Four coil ends of a small stepper motor have to reach a plug-in header, and this board joins them. With x measured from the motor's axis toward the connector, two 1.6 mm plastic pegs at x = 19.6, y = ±7.3 hold the board and are melted over it. The header has six 0.5 mm square pins at 2 mm pitch, in a row across x = 23.25. The coil ends, 0.44 mm thick over the enamel, come from the axis side below the board and are soldered on its upper face once it is fixed. The board lies in a notch 18 mm wide, and beyond x = 21.3 between two walls 15.4 mm apart; a cover ends at x = 28. It carries 1.68 A a phase at 24 V; 20,000 are needed a year.

An ordinary FR4 board, 1 mm thick, is enough for four short connections, and it is stiff between its two pegs.

The coil ends arrive after the board is staked, so threading them through closed holes would be slow. Four open notches in the inner edge, 1 mm wide and 1.2 mm deep, let each wire be laid in from the side. They are 2.8 mm apart.

The board is 15 mm wide where it passes between the walls, with 0.2 mm free at each side. Toward the axis it widens to 17.6 mm, which leaves 0.6 mm of material outside the peg holes. These are 1.8 mm wide, for 0.1 mm of play round the pegs. The pin holes are 0.75 mm, just over the 0.71 mm diagonal of a pin. The outer edge stops at x = 28, level with the cover.

CAD program (FreeCAD, mm):

```python
"""Board, drawn upside down: the header stands on the program's top, which faces down toward the coils in the motor. The coil ends are soldered on the face at z = 0."""

import FreeCAD as App
import Part
from FreeCAD import Vector

board_t, board_w, board_x0, board_x1 = 1, 15, 17, 28
wing_w, wing_x = 17.6, 20.5
peg_x, peg_y = 19.6, 7.3
peg_d = 1.6
peg_hole_d = peg_d + 0.2
pad_pitch = 2.8
wire_notch_w, wire_notch_l = 1, 1.2  # the coil ends are laid through these, onto the pads
housing_x = 29.5
skirt_x = 21.3
ph_pitch = 2
ph_ways = 6
ph_hole_d = 0.75
header_l = 6
header_back = 0.25
row_x = housing_x - header_l - header_back
ph_used = (1, 3, 4, 6)  # black A+, red B+, green A-, blue B-
pad_ys = [(k - 1.5) * pad_pitch for k in range(len(ph_used))]
board_side = [(board_x0, wing_w / 2), (wing_x, wing_w / 2), (skirt_x - 0.1, board_w / 2), (board_x1, board_w / 2)]
board_corners = [(x, -y) for x, y in board_side] + board_side[::-1]
board_pegs = [(peg_x, -peg_y), (peg_x, peg_y)]


def wire_notch(y):
    r = wire_notch_w / 2
    x0, x1 = board_x0 - wire_notch_l, board_x0 + wire_notch_l
    a, b = Vector(x0, y - r, 0), Vector(x1 - r, y - r, 0)
    c, d = Vector(x1 - r, y + r, 0), Vector(x0, y + r, 0)
    outline = Part.Wire([
        Part.LineSegment(a, b).toShape(),
        Part.Arc(b, Vector(x1, y, 0), c).toShape(),
        Part.LineSegment(c, d).toShape(),
        Part.LineSegment(d, a).toShape(),
    ])
    return Part.Face(outline).extrude(Vector(0, 0, board_t))


points = [Vector(x, y, 0) for x, y in board_corners]
board = Part.Face(Part.makePolygon(points + points[:1])).extrude(Vector(0, 0, board_t))

cuts = [Part.makeCylinder(peg_hole_d / 2, board_t, Vector(x, y, 0)) for x, y in board_pegs]
cuts += [wire_notch(y) for y in pad_ys]
cuts += [
    Part.makeCylinder(ph_hole_d / 2, board_t, Vector(row_x, (k - (ph_ways - 1) / 2) * ph_pitch, 0))
    for k in range(ph_ways)
]

result = board.cut(cuts)
Part.show(result)
```
